This is the piston of a double-acting cylinder in a desktop press. It runs in an aluminium barrel, 63 H9, at 300 mm/s on unoiled air, greased once at assembly. Working pressure is up to 8 bar, test pressure 10 bar.

A steel rod with a 13.985 mm seat passes through it. A hub, 26 mm in diameter with a 15 mm mouth to its bore, sits against each end, and the stack is clamped with about 12.5 kN. The rods on either side run in bushes 231 mm apart, which do the guiding.

The caps' inner faces are 177 mm apart, and the stroke is 125 mm. Stock seals: U-cups 63 × 53 × 5, O-ring 14 × 1.5, PTFE guide tape 15 × 1.5. Make 300 a year.

Between the caps there is room for 52 mm, so I make the piston 50 mm long. Aluminium 6061 keeps the moving mass low, and the clamp's 12.5 kN on 354 mm² of end face is only 35 MPa.

Pressure comes from either side, so there are two U-cups, one facing each way. Their grooves are 5.5 mm wide with a 53 mm root, behind 2 mm lands. The O-ring's groove, halfway along the 14 mm bore, stops leakage along the rod.

The body is 62.4 mm in diameter. The tape sits in a 15.2 mm groove with a 59.8 mm root, so it reaches 62.8 mm. Under a side load the PTFE touches the barrel first, and otherwise the bushes guide.

Bore, outside and grooves are turned in one chucking. The end faces must be parallel within 0.01 mm, or clamping would tilt one rod against the other.

CAD program (FreeCAD, mm):

```python
"""Piston. Two cup grooves, a band groove and a static seal in the bore"""

import FreeCAD as App
import Part
from FreeCAD import Vector

EDGE = 0.5  # usual chamfer
BORE = 63
SMALL_GROOVE_W = 2.1
PISTON_D, PISTON_H, PISTON_BORE, PISTON_RING_GROOVE_D = 62.4, 50, 14, 16.4
CUP_ROOT_D = 53
CUP_GROOVE_W = 5.5
CUP_LAND = 2
BAND_T, BAND_W, BAND_PLAY = 1.5, 15.2, 0.2  # the two bushes guide the rod; the band bears only under a side load
BAND_ROOT_D = BORE - BAND_PLAY - 2 * BAND_T


def ring(inner, outer, z, height):
    """Plain ring or groove between two diameters."""
    base = Vector(0, 0, z)
    return Part.makeCylinder(outer / 2, height, base).cut(Part.makeCylinder(inner / 2, height, base))


piston = ring(PISTON_BORE, PISTON_D, 0, PISTON_H)
piston = piston.makeChamfer(EDGE, [e for e in piston.Edges if isinstance(e.Curve, Part.Circle)])
for z in (CUP_LAND, PISTON_H - CUP_LAND - CUP_GROOVE_W):
    piston = piston.cut(ring(CUP_ROOT_D, BORE, z, CUP_GROOVE_W))
piston = piston.cut(ring(BAND_ROOT_D, BORE, (PISTON_H - BAND_W) / 2, BAND_W))
piston = piston.cut(
    Part.makeCylinder(PISTON_RING_GROOVE_D / 2, SMALL_GROOVE_W, Vector(0, 0, (PISTON_H - SMALL_GROOVE_W) / 2))
)

result = piston
Part.show(result)
```
